Each corner of a window robot's two bumpers needs a post body that guides an edge-feeling plunger and has room for a brush motor; that makes 800,000 a year, used wet. Along its axis (z, glass at 75.5) a 2.95 mm stem slides 4 mm, its tip coming down to z 65.5; a 26.2 mm bore sleeve is glued on at z 46.5, a cam of 7.7 bore turns from z 47, and a sensor 24.4 across, cut back to x 10.5 beside the motor, fills z 24 to 36.4 above a pressed-in cap 1.5 thick. The motor, 10 × 12 × 24, has its axis at x 17, its face at z 44.5 and M1.6 screws at y ±4.5. The bumper's 2.5 mm lug rests at z 46.5, with a 2.9 screw at x 43 and a 6.5 hole at x 31.5, above which a 6.9 wide floor slot (z 60 to 62) lets the post slide 1.5 mm in y against 3.2 N. Nothing may pass below z 17.2.

Sensor and motor lie below one level, sleeve and cam above it, so the body is a cup, open at z 18, with a 2 mm deck at z 44.5 to 46.5. It is moulded in PC-ABS with 1.8 mm walls and 0.6° of draft.

The stem's bore runs 21 mm through deck and tube. It starts at 3.5 mm and narrows to 3.1 at the top, so the small play lies right under the tip, where the pane's edge pushes sideways. The tube is 7.5 mm at its foot, which leaves the cam 0.2 mm to turn.

An ear reaches out to x 47.5 for the bumper's screw. Two ribs 10 mm deep stiffen its 2 mm plate. A 6.4 mm guide rises from the ear through lug and slot to z 62.5. That is 0.5 mm above the floor, so a washer screwed on it holds the post up without clamping it. A notch 7 mm wide at the open end lets the leads out.

The model, in CadQuery:

```python
"""Post body."""

import math
import cadquery as cq

FINE, SEAT_DRAFT, SHUT_DRAFT = 0.6, 0.53, 3  # degrees: ribs, bores and deep walls; the stem's bore; edges at which a mould shuts
SHUT_SLOPE = math.tan(math.radians(SHUT_DRAFT))
BOSS = 6.4
PILOT = 2.3
FLOOR_Z = 62  # glass side of the chassis floor
POST_D = 30
POST_Z0 = 18
POST_SEAM = 46.5
POST_WALL, DECK_Z, POST_GUIDE, POST_SCREW, SLEEVE_BORE = 1.8, 44.5, 31.5, 43, 26.2
EAR_ROOT, EAR_END, EAR_HALF, EAR_FLARE = 25, POST_SCREW + 4.5, 5.4, (DECK_Z - POST_Z0) * SHUT_SLOPE
STEM_D = 2.95
TUBE_D = 7.5
TUBE_Z = 65.5
CAP_T = 1.5
CAM_MODULE = 0.5
CAM_TEETH = 44
CAM_PINION_TEETH = 24
CAM_Z0 = 47
N20_X, N20_SCREW_Y = CAM_MODULE * (CAM_TEETH + CAM_PINION_TEETH) / 2, 4.5
BUMPER_GUIDE_Z = FLOOR_Z + 0.5
ORIGIN = [(0, 0)]


def level(z):
    return cq.Workplane("XY", origin=(0, 0, z))


def turned(profile, at=ORIGIN):
    """A profile of (radius, z), revolved about z at each place."""
    solid = cq.Workplane("XZ").polyline(profile).close().revolve(360, (0, 0, 0), (0, 1, 0)).val()
    return cq.Workplane("XY").pushPoints(at).eachpoint(lambda loc: solid.moved(loc))


def pegs(d, z0, z1, at=ORIGIN, draft=FINE):
    """Round bosses, d across at their root z0."""
    return turned([(0, z0), (d / 2, z0), (d / 2 - abs(z1 - z0) * math.tan(math.radians(draft)), z1), (0, z1)], at)


def holes(d, z0, z1, at=ORIGIN, draft=0, lead=0):
    """Holes with their mouth at z0, and a lead-in chamfer there."""
    mouth = [(d / 2 + lead, z0), (d / 2, z0 + math.copysign(lead, z1 - z0))] if lead else [(d / 2, z0)]
    return turned([(0, z0), *mouth, (d / 2 - abs(z1 - z0) * math.tan(math.radians(draft)), z1), (0, z1)], at)


def pilots(z0, z1, at, d=PILOT):
    """Cored holes for thread-forming screws."""
    return holes(d, z0, z1, at, FINE, 0.3)


def post_outline(inset=0):
    """A disc with a rounded arm towards +x, and fillets where they meet."""
    r, x, y = POST_D / 2 - inset, 26 - inset, 8.7 - inset
    corner, root = 3 - inset, 1 + inset
    root_x = math.sqrt((r + root) ** 2 - (y + root) ** 2)
    touch_x, touch_y = root_x * r / (r + root), (y + root) * r / (r + root)
    return (
        level(POST_Z0)
        .moveTo(touch_x, touch_y)
        .threePointArc((-r, 0), (touch_x, -touch_y))
        .tangentArcPoint((root_x, -y), relative=False)
        .lineTo(x - corner, -y)
        .tangentArcPoint((x, corner - y), relative=False)
        .lineTo(x, y - corner)
        .tangentArcPoint((x - corner, y), relative=False)
        .lineTo(root_x, y)
        .tangentArcPoint((touch_x, touch_y), relative=False)
        .close()
    )


guide, boss, motor_screws = [(POST_GUIDE, 0)], [(POST_SCREW, 0)], [(N20_X, -N20_SCREW_Y), (N20_X, N20_SCREW_Y)]

body = post_outline().extrude(POST_SEAM - POST_Z0, taper=FINE)
body = body.cut(post_outline(POST_WALL).extrude(DECK_Z - POST_Z0, taper=FINE))
body = body.cut(post_outline(POST_WALL - 0.5).extrude(CAP_T))  # the cap's seat

# Ear, spigot, plunger guide and the seat of the brush motor
ear = cq.Workplane("XY", origin=(EAR_ROOT - 0.5, 0, DECK_Z)).box(
    EAR_END - EAR_ROOT + 0.5, 2 * EAR_HALF, POST_SEAM - DECK_Z, centered=(False, True, False)
)
ear_root = (
    level(POST_Z0)
    .moveTo((EAR_ROOT + 26.2) / 2, 0)
    .rect(26.2 - EAR_ROOT, 2 * (EAR_HALF + EAR_FLARE))
    .workplane(offset=DECK_Z - POST_Z0)
    .moveTo((EAR_ROOT + 26.5) / 2, 0)
    .rect(26.5 - EAR_ROOT, 2 * EAR_HALF)
    .loft()
)
rib_x, rib_y = (EAR_ROOT + EAR_END - 0.2) / 2, (3.4 + EAR_HALF - 0.2) / 2
ribs = (
    cq.Workplane(cq.Plane((0, 0, DECK_Z), (1, 0, 0), (0, 0, -1)))
    .pushPoints([(rib_x, rib_y), (rib_x, -rib_y)])
    .rect(EAR_END - 0.2 - EAR_ROOT, EAR_HALF - 0.2 - 3.4)
    .extrude(10, taper=FINE)
)
body = body.union(ear).union(ear_root).union(ribs)

outer, inner, gap = (SLEEVE_BORE - 0.15) / 2, 24 / 2, 7.5
outer_x, inner_x = math.sqrt(outer**2 - gap**2), math.sqrt(inner**2 - gap**2)
spigot = (
    level(POST_SEAM)
    .moveTo(outer_x, gap)
    .threePointArc((-outer, 0), (outer_x, -gap))
    .lineTo(inner_x, -gap)
    .threePointArc((-inner, 0), (inner_x, gap))
    .close()
    .extrude(3, taper=FINE)
)
body = body.union(spigot)
body = body.union(pegs(11, POST_SEAM, CAM_Z0 - 0.05))
body = body.union(pegs(TUBE_D, POST_SEAM, TUBE_Z))
body = body.cut(holes(STEM_D + 0.55, DECK_Z, TUBE_Z, draft=SEAT_DRAFT, lead=0.3))  # narrows to 0.15 of play under the tip
body = body.cut(holes(4.2, DECK_Z, POST_SEAM, [(N20_X, 0)]))
body = body.cut(holes(3.5, POST_SEAM, POST_SEAM - 1, motor_screws))
body = body.cut(holes(1.8, DECK_Z, POST_SEAM, motor_screws))
body = body.cut(level(POST_Z0).moveTo(26, 0).rect(8, 7).extrude(7, taper=3))  # cable notch

# The ear is screwed under the bumper's lug; its guide passes through that lug, and slides in a slot of the floor
body = body.union(pegs(8, DECK_Z, DECK_Z - 7, boss))
body = body.cut(pilots(POST_SEAM, DECK_Z - 7, boss))
body = body.union(pegs(BOSS, POST_SEAM, BUMPER_GUIDE_Z, guide))
body = body.cut(pilots(BUMPER_GUIDE_Z, BUMPER_GUIDE_Z - 10, guide))
body = body.cut(holes(2.8, DECK_Z, BUMPER_GUIDE_Z - 11.5, guide, FINE))

result = body
```
